- Cools the transistors on top of a motor controller, and carries the flight controller board above it.
- Datum: board centre, x sideways, y aft; mm.
- Transistors: two rows at x = ±23.7, about 59 long, 1.7 high. Pads 6.5 wide, with their middles at x = ±22.75, are squeezed to 0.8 on them.
- Motor wires are soldered at x = ±30.5 and must stay reachable.
- A cable with eight ways plugs in at the middle of the lower board's front edge, y = -32. Its socket is 10 wide and 3 high and reaches from about y = -31.3 to -25.7; the wires leave it forward and rise at about y = -37.
- Four M3 screws pass at (±15.25, ±15.25). The upper board's grommets, 6.5 across and 3.5 high, stand on this part round them; the lower board's, 6.5 across and 2.5 high, carry it from below.
- The boards may be 10 apart at most.
- Some air is stirred through from front and rear. 500 a year.

Pads and transistors take 2.5 mm and the grommets 3.5 mm, so 4 mm of the 10 is left. The sink uses 3 mm.

At 52 by 60 mm it covers both rows of transistors and ends 4.5 mm inside the middle of the motor wires' pads. A notch 14 mm wide and 5 mm deep in the front edge clears the cable's socket, which is 0.5 mm higher than the gap under the sink. It leaves 2 mm on each side of the socket and 0.7 mm behind it.

Seven grooves, 3.2 mm wide and 1.8 mm deep, run fore and aft with the air. Their sides add 14 × 1.8 × 60 = 15 cm² to a top of 30 cm². No groove crosses the strips round the screws, so each grommet has a flat seat 9.5 mm wide. The base under the grooves is 1.2 mm thick.

At 500 a year it is milled from 3 mm aluminium 6061-T6 plate: holes, grooves and outline all in one set-up from above.

The model, in CadQuery:

```python
"""Heat sink. Lies on the high-side transistors. Its fins run fore and aft; the flight controller's grommets stand on their tops."""

import cadquery as cq

M3_CLEAR = 3.2
STACK_PITCH = 30.5  # the usual square of flight stacks and transmitters
SINK_W, SINK_L, SINK_BASE, SINK_H, SINK_NOTCH, FIN_PITCH, FIN_GAP = 52, 60, 1.2, 3, (14, 5), 4.5, 3.2

GROOVES = [0, *(side * x for x in (FIN_PITCH, 2 * FIN_PITCH, STACK_PITCH / 2 + 6.5) for side in (1, -1))]


def notch_corners(body, y):
    """The two upright edges of the notch at y."""
    return body.edges("|Z").filter(
        lambda e: abs(abs(e.Center().x) - SINK_NOTCH[0] / 2) < 0.01 and abs(e.Center().y - y) < 0.01
    )


sink = (
    cq.Workplane("XY")
    .box(SINK_W, SINK_L, SINK_H, centered=(True, True, False))
    .edges("|Z")
    .fillet(3)
)
notch = (
    cq.Workplane("XY")
    .center(0, -SINK_L / 2)
    .rect(SINK_NOTCH[0], 2 * SINK_NOTCH[1])
    .extrude(SINK_H)
)
sink = sink.cut(notch)
sink = notch_corners(sink, SINK_NOTCH[1] - SINK_L / 2).fillet(2)
sink = notch_corners(sink, -SINK_L / 2).fillet(1)

bolts = cq.Workplane("XY").rarray(STACK_PITCH, STACK_PITCH, 2, 2).circle(M3_CLEAR / 2).extrude(SINK_H)
grooves = (
    cq.Workplane("XY", origin=(0, 0, SINK_BASE))
    .pushPoints([(x, 0) for x in GROOVES])
    .rect(FIN_GAP, SINK_L)
    .extrude(SINK_H)
)

result = sink.cut(bolts).cut(grooves)
```
